- Base of a folding quadcopter's body; 2,000 a year. Rain and spray.
- Datum: x across, y aft, z up from the arms' plane.
- Arm stubs hinge at (±93, -141), heading 33° forward, and (±81, 115), heading 38.5° aft. Tangs, 25.4 x 26 mm, lie 13 to 43 mm inboard; M3 from above at 19 (±6) and 37 (±6.5). Each brings 16 N m.
- Two 1.35 kg packs slide at z = 17; under each, a guide 3.7 mm wide and 1.5 mm deep runs along x = ±20. The spine between them stands at z = 15: M3 at y = -46, 44, 82.
- Legs at x = ±58: M3 at y = 2 ± 19.5, z = -8 and 9; landing brings 38 N m.
- Nose mount at y = -142: M3 at (±15, z = 5).
- Belly cover at z = -13: screws at (±42, -46), (±42, 52), (±53.4, 2 ± 12.4).
- Boards at z = 7: screws (±33, -10), (±33, 2); (±21.5, 41), (-7, 65.5).
- Vision bar (±18, 89, -14.7), beacon (±19, 73, -12.8).
- Cable clips at z = 3.7: screws (±37, -61), (±39, 72.6).
- Cables and air pass up ahead of y = -62.

The chassis ties arms, legs and packs together and must keep spray off the boards. I make it a tray open downward, 28 mm deep with a 2 mm roof and side walls of about 1.7 mm, moulded in glass-filled nylon for stiffness. One moulding then gives every boss and seat.

Each corner opens into a pocket for the stub's tang. Thrust lifts the arm, so the tang presses on the roof near the pocket's mouth and pulls on its inner screws. Where the legs and nose mount bolt on, pads thicken the walls to about 4.3 mm, enough for 4 mm inserts. The leg inserts have 6.5 mm flanges and are set from inside, so that a landing pulls the flanges against the wall.

Five cross ribs, 1.4 mm thick and 3.5 mm deep, stiffen the roof under the packs. On top, three ribs a side stand 2 mm high and carry each pack, so it slides on narrow lines. Boards hang from bosses under the roof. Two openings in front pass cables and air. Walls have 0.7° of draft, and slides in the mould form the side holes and the panel that stands 0.7 mm proud of the tail.

The part in FreeCAD (millimetres):

```python
"""Chassis."""

import math
import FreeCAD as App
import Part
from FreeCAD import Vector

DRAFT = 0.7  # degrees, on moulded and die-cast walls
SLOPE = math.tan(math.radians(DRAFT))
WALL = 2
COVE = 1
M3_CLEAR = 3.4
INSERT_D = 4
BOSS_D, PILOT = 6.2, 2.3  # for 2.9 thread-forming screws
SMALL_BOSS_D = 5
SMALL_PILOT = 1.75
UP = Vector(0, 0, 1)
DOWN = Vector(0, 0, -1)
AFT = Vector(0, 1, 0)
SIDES = (1, -1)
FRONT_HINGE = (93, -141)
FRONT_HEADING = -33
REAR_HINGE = (81, 115)
REAR_HEADING = 38.5
ROOT_END, ROOT_HALF = -13, 15
TANG_HALF = 13
TANG_SCREWS_ABOVE = [(-19, -6), (-19, 6), (-37, -6.5), (-37, 6.5)]
TANG_TAPER = 0.3
CHASSIS_TOP, SEAM_Z, BELLY_Z = 15, -13, -24
CHASSIS_FRONT, CHASSIS_SIDE, BODY_HALF, TAIL_CORNER = -142, 58, 63, -27
NOSE_SEAM = -101
BULKHEAD_Y = -62
BAR_T = 6
SHORT_BAR_SCREW = 18
BEACON_SCREW = 19
BELLY_BAR_Y = 89
BELLY_BEACON_Y = 73
BELLY_SCREWS = [(s * 42, y) for s in SIDES for y in (-46, 52)]
SPINE_END = 107
SPINE_SCREWS_Y = (-46, 44, 82)
PACK_Z = 67
PACK_HALF = 50
PACK_GUIDE_X = 20
CHASSIS_SPRUE = (50, -70)
TAIL_PANEL = (84, 18, 5)
POWER_AT = (0, -4, 7)
POWER_HOLES = [(s * 33, y) for s in SIDES for y in (-6, 6)]
ARM_SOCKET_X = 30
RTK_AT = (0, 51, 7)
RTK_HOLES = [(-21.5, -10), (21.5, -10), (7, 14.5)]
FRONT_CLIP = (ARM_SOCKET_X, -61, -90)
REAR_CLIP = (34, 77.5, 225)
CABLE_CLIP_BORE = 5.4
CABLE_CLIP_SCREW = 7
CABLE_CLIP_TOP = CABLE_CLIP_BORE / 2 + 1
GASKET_GAP = 1.35
LEG_Y = 2
TIE_PITCH = 24.8
LEG_PAD = 4.3
TIE_SCREWS = [(s * 53.4, LEG_Y + t * TIE_PITCH / 2) for s in SIDES for t in SIDES]  # the belly cover ties the legs' walls together
LEG_SCREWS = [(LEG_Y + y, z) for y in (-19.5, 19.5) for z in (-8, 9)]
CHIN_SCREW = (15, 5)


def rect(a0, a1, b0, b1, radius=0):
    return [(a0, b0, radius), (a1, b0, radius), (a1, b1, radius), (a0, b1, radius)]


def centred(width, height, radius=0, at=(0, 0)):
    return rect(at[0] - width / 2, at[0] + width / 2, at[1] - height / 2, at[1] + height / 2, radius)


def both_sides(half):
    """The corners of one side, and their mirror images."""
    return [*half, *[(-c[0], *c[1:]) for c in reversed(half)]]


def outline(corners, level=0, inset=0, axis="z"):
    """A wire square to the axis: a polygon of corners (a, b, radius), drawn in by inset."""
    flat = [Vector(c[0], c[1], 0) for c in corners]
    hand = math.copysign(1, sum(a.cross(b).z for a, b in zip(flat, flat[1:] + flat[:1])))
    lay = {"z": lambda p: Vector(p.x, p.y, level), "y": lambda p: Vector(p.x, level, p.y)}[axis]
    bends = []
    for k, corner in enumerate(corners):
        into = (flat[k] - flat[k - 1]).normalize()
        out = (flat[(k + 1) % len(flat)] - flat[k]).normalize()
        point = flat[k] + Vector(-into.y - out.y, into.x + out.x, 0) * (hand * inset / (1 + into.dot(out)))
        if not corner[2]:
            bends.append([lay(point)])
            continue
        turn = math.atan2(into.cross(out).z, into.dot(out))
        radius = max(corner[2] - inset * hand * math.copysign(1, turn), 0.4)
        leg, bulge = radius * math.tan(abs(turn) / 2), radius / math.cos(turn / 2) - radius
        bends.append([lay(point - into * leg), lay(point + (out - into).normalize() * bulge), lay(point + out * leg)])
    edges = []
    for before, bend in zip(bends[-1:] + bends, bends):
        edges.append(Part.LineSegment(before[-1], bend[0]).toShape())
        if len(bend) > 1:
            edges.append(Part.Arc(*bend).toShape())
    return Part.Wire(edges)


def prism(corners, levels, axis="z"):
    """A solid through one outline at several (level, inset)."""
    return Part.makeLoft([outline(corners, level, inset, axis) for level, inset in levels], True, True)


def coved(corners, levels, radius=COVE):
    """The room inside a moulding: a prism along z from its mouth to its floor, whose edges are round."""
    end, inset = levels[-1]
    room = prism([(x, y, r and max(r, inset + radius + 0.3)) for x, y, r in corners], levels)
    return room.makeFillet(radius, [e for e in room.Edges if abs(e.CenterOfMass.z - end) < 1e-4])


def straight(corners, start, end):
    """A plain extrusion along z."""
    return Part.Face(outline(corners, start)).extrude(UP * (end - start))


def rods(d, length, places, way):
    return [Part.makeCylinder(d / 2, length, Vector(*at), way) for at in places]


def pegs(d, length, places, way):
    """Drafted round pegs, d across at their tips."""
    return [Part.makeCone(d / 2 + length * SLOPE, d / 2, length, Vector(*at), way) for at in places]


def bosses(body, length, places, way=DOWN, d=BOSS_D, pilot=PILOT, depth=9):
    """Add screw bosses with cored pilot holes."""
    body = body.fuse(pegs(d, length, places, way))
    tips = [Vector(*at) + way * length for at in places]
    return body.cut(rods(pilot, min(depth, length + 0.8), tips, way * -1))


def at_z(points, z):
    return [(x, y, z) for x, y in points]


def at_y(points, y):
    return [(x, y, z) for x, z in points]


def spot(frame, x, y, z):
    """Where a point of a frame lies."""
    return frame.multVec(Vector(x, y, z))


def arm_root(front, side):
    (x, y), heading = (FRONT_HINGE, FRONT_HEADING) if front else (REAR_HINGE, REAR_HEADING)
    return App.Placement(Vector(side * x, y, 0), App.Rotation(UP, heading if side > 0 else 180 - heading))


ROOTS = [arm_root(front, side) for front in (True, False) for side in SIDES]
CABLE_CLIPS = [App.Placement(Vector(s * x, y, 0), App.Rotation(UP, s * turn)) for x, y, turn in (FRONT_CLIP, REAR_CLIP) for s in SIDES]
POWER_PLACE, RTK_PLACE = (App.Placement(Vector(*at), App.Rotation(AFT, 180)) for at in (POWER_AT, RTK_AT))  # parts downward
BELLY_BAR, BELLY_BEACON = (Vector(0, y, BELLY_Z + WALL + sunk) for y, sunk in ((BELLY_BAR_Y, GASKET_GAP), (BELLY_BEACON_Y, 3.2)))
CHIN_SCREWS = [(s * CHIN_SCREW[0], CHIN_SCREW[1]) for s in SIDES]


def chassis_plan():
    front, rear = ROOTS[0], ROOTS[2]

    def corner(root, x, y, radius=0):
        point = spot(root, x, y, 0)
        return (point.x, point.y, radius)

    return both_sides([(43, CHASSIS_FRONT, 20), corner(front, ROOT_END, -ROOT_HALF), corner(front, ROOT_END, ROOT_HALF), corner(front, -45.5, ROOT_HALF, 6),
                       (BODY_HALF, BULKHEAD_Y, 20), (CHASSIS_SIDE, -35, 20), (CHASSIS_SIDE, corner(rear, -41.3, -ROOT_HALF)[1], 10),
                       corner(rear, ROOT_END, -ROOT_HALF), corner(rear, ROOT_END, ROOT_HALF), corner(rear, TAIL_CORNER, ROOT_HALF, 8)])


CHASSIS_END = spot(ROOTS[2], TAIL_CORNER, ROOT_HALF, 0).y


def pack_guides(start, end, sprue):
    """The ribs on which the packs slide, and the stub of the sprue."""
    rib = prism(rect(-0.9, 0.9, BULKHEAD_Y + 2, SPINE_END - 2), [(start, 0), (end, 0)])
    ribs = [rib.translated(Vector(side * x, 0, 0)) for side in SIDES for x in (PACK_GUIDE_X - 3, PACK_GUIDE_X + 3, 52)]
    return ribs + rods(5, end - start, [(*sprue, start)], UP)


def make_chassis():
    ceiling, flare, pad = CHASSIS_TOP - WALL, (CHASSIS_TOP - SEAM_Z) * SLOPE, LEG_PAD
    chassis = prism(chassis_plan(), [(SEAM_Z, 0), (CHASSIS_TOP - 1, flare), (CHASSIS_TOP, 1.1)])
    chassis = chassis.cut(coved(chassis_plan(), [(SEAM_Z, WALL - flare), (ceiling, WALL)]))
    mouth = coved(rect(ROOT_END - 6, ROOT_END + 2, -TANG_HALF, TANG_HALF), [(SEAM_Z, -0.15), (ceiling, flare - 0.15)])
    chassis = chassis.cut([mouth.transformed(root.toMatrix()) for root in ROOTS])  # the stubs' tangs lie in the four roots
    chassis = chassis.cut(straight(rect(-44, 44, NOSE_SEAM + 3, BULKHEAD_Y - 3, 4), ceiling, CHASSIS_TOP))  # cable way
    chassis = chassis.cut(straight(rect(-28, 28, -132, NOSE_SEAM - 5, 4), ceiling, CHASSIS_TOP))  # air way
    chassis = chassis.fuse(prism(centred(*TAIL_PANEL), [(CHASSIS_END - 0.5, 0), (CHASSIS_END + 0.7, 1.2)], "y"))  # tail panel
    chassis = chassis.fuse(pack_guides(CHASSIS_TOP, PACK_Z - PACK_HALF, CHASSIS_SPRUE))
    ribs = [prism(centred(2 * CHASSIS_SIDE - 3, 1.4, at=(0, y)), [(ceiling, 0), (ceiling - 3.5, 0.1)]) for y in (-54, -24, 14, 32, 64)]
    leg_pads = [prism(rect(s * (CHASSIS_SIDE - pad - flare), s * (CHASSIS_SIDE - 1), y - 4.5, y + 4.5), [(ceiling, 0), (SEAM_Z + 0.5, flare)]) for s in SIDES for y, _ in LEG_SCREWS[::2]]
    chin_pads = [prism(rect(x - 4.5, x + 4.5, CHASSIS_FRONT + 1, CHASSIS_FRONT + pad + flare), [(ceiling, 0), (0, flare / 2)]) for x, _ in CHIN_SCREWS]
    chassis = chassis.fuse(ribs + leg_pads + chin_pads)
    chassis = chassis.fuse(rods(6, 0.7 * TANG_TAPER, [spot(root, x, y, ceiling) for root in ROOTS for x, y in TANG_SCREWS_ABOVE[2:]], DOWN))  # seats for the tangs' drafted ends
    for s in SIDES:
        chassis = chassis.cut(rods(INSERT_D, pad + 1, [(s * CHASSIS_SIDE, y, z) for y, z in LEG_SCREWS], Vector(-s, 0, 0)))
    chassis = chassis.cut(rods(INSERT_D, pad + 1, at_y(CHIN_SCREWS, CHASSIS_FRONT), AFT))
    chassis = chassis.cut(rods(M3_CLEAR, WALL + 1, [(0, y, CHASSIS_TOP) for y in SPINE_SCREWS_Y] + [spot(root, x, y, CHASSIS_TOP) for root in ROOTS for x, y in TANG_SCREWS_ABOVE], DOWN))
    chassis = bosses(chassis, ceiling - POWER_AT[2], at_z([spot(POWER_PLACE, x, y, 0)[:2] for x, y in POWER_HOLES], ceiling))
    chassis = bosses(chassis, ceiling - RTK_AT[2], at_z([spot(RTK_PLACE, x, y, 0)[:2] for x, y in RTK_HOLES], ceiling), DOWN, SMALL_BOSS_D, SMALL_PILOT)
    chassis = bosses(chassis, ceiling - SEAM_Z, at_z(BELLY_SCREWS + TIE_SCREWS, ceiling))
    chassis = bosses(chassis, ceiling - CABLE_CLIP_TOP, [spot(clip, 0, CABLE_CLIP_SCREW, ceiling) for clip in CABLE_CLIPS], DOWN, SMALL_BOSS_D, SMALL_PILOT, 6)
    for place, pitch in ((BELLY_BAR, SHORT_BAR_SCREW), (BELLY_BEACON, BEACON_SCREW)):
        chassis = bosses(chassis, ceiling - place.z - BAR_T, [(s * pitch, place.y, ceiling) for s in SIDES], DOWN, SMALL_BOSS_D, SMALL_PILOT, 6)
    return chassis.removeSplitter()


result = make_chassis()
Part.show(result)
```
